Each of a pool robot's two intake slots is covered by a rubber flap that the flow lifts by up to 60°. One long edge of the flap has to be held down, evenly and without being crushed. Design what holds it.

The flap is EPDM, 2 mm thick and 178 mm long, with 3 mm corners. Three 6 mm holes lie on a line 6 mm from its edge, at -70, 0 and +70 mm. Under each is an ABS boss, 7 mm across, with a pilot hole for a 3.5 mm thread-forming screw (head 6.7 mm). A narrow rib at the same height supports the flap between the bosses. On the slot's side the flap starts to bend 6 mm from the line of holes, so stay clear of that.

The water's forces are small; the screws' aren't. Make 40,000 a year, for chlorinated water.

Screws alone would crush the rubber at three points and let it gape between them. So a strip spreads the load, and its own spigots limit the squeeze.

The strip is 178 mm long, like the flap, and 8 mm wide: enough for the screws' heads, and 2 mm short of the line where the flap bends. It is 5.5 mm thick, for stiffness.

Three spigots of 6 mm pass the flap's holes and stop on the bosses. They are 1.7 mm long, so at the screws the 2 mm rubber is squeezed by 15%, however hard these are driven. They also place the flap. Each has a 3.9 mm hole, which lets the screw pass freely and leaves a wall of about 1 mm.

Between the screws only the strip's stiffness holds the flap down. Over the rib, 1.8 mm wide at its top, rubber with a modulus of about 3.5 MPa pushes back at 15% with 3.5 x 0.15 x 1.8, or about 1 N per mm of length. That would bow a 2.5 mm strip of ABS (2.3 GPa, 10.4 mm⁴) by about 4 mm between two screws, and there is only 0.3 mm of squeeze to lose: midway the rubber would hardly be squeezed at all. So the strip is of PBT with 30% glass (9.5 GPa), and its 5.5 mm give it 110 mm⁴: it is over 40 times as stiff. It bows by less than 0.1 mm, which leaves a squeeze of at least 10% midway. PBT takes the pool's water, since only hot water harms it. So thick a bar cools slowly in the mould and may hold small voids in its middle, where they cost little stiffness. The screws are 16 mm long, and reach 8.8 mm into the bosses.
 The strip is injection moulded, with the parting at its flat underside. It is symmetrical, so it fits either way round.

CAD program (build123d, mm):

```python
"""Flap strip. Its three spigots pass the flap and stop on the lid's bosses."""

import math
from build123d import *

DRAFT = 1.0
CUT = Mode.SUBTRACT
SMALL_CLEAR = 3.9
STRIP_T = 5.5  # in PBT-GF30, so that the rubber bows it by less than 0.1 between the screws
INTAKE_L = 170
FLAP_T = 2
STRIP_SCREWS = (-70, 0, 70)
FLAP_GRIP = 0.85 * FLAP_T  # what the strip squeezes it to


def tan(degrees):
    return math.tan(math.radians(degrees))


def cones(spots, d, z0, z1, draft=DRAFT, on=Plane.XY):
    """Round bosses or cored holes, d across at z0 and narrowing by the draft toward z1."""
    high = abs(z1 - z0)
    bases = [Plane(on.from_local_coords((x, y, z0)), x_dir=on.x_dir, z_dir=on.z_dir * (z1 - z0)) for x, y in spots]
    return [Solid.make_cone(d / 2, d / 2 - high * tan(draft), high, base) if draft else Solid.make_cylinder(d / 2, high, base) for base in bases]


def slab(w, l, r, z0, z1, draft=DRAFT, at=(0, 0), on=Plane.XY):
    """A block with corner radius r, w by l at z0 and narrowing by the draft toward z1."""
    def outline(z, less):
        wire = Wire.make_rect(w - 2 * less, l - 2 * less)
        return on * Pos(*at, z) * (wire.fillet_2d(r - less, wire.vertices()) if r else wire)

    return Solid.make_loft([outline(z0, 0), outline(z1, abs(z1 - z0) * tan(draft))], ruled=True)


FLAP_L = INTAKE_L + 8
FLAP_HOLE = 6

screws = [(0, y) for y in STRIP_SCREWS]
with BuildPart() as strip:
    add(slab(8, FLAP_L, 2, 0, STRIP_T))
    add(cones(screws, FLAP_HOLE, 0, -FLAP_GRIP))
    add(cones(screws, SMALL_CLEAR, -FLAP_GRIP, STRIP_T, 0), mode=CUT)

result = strip.part
```
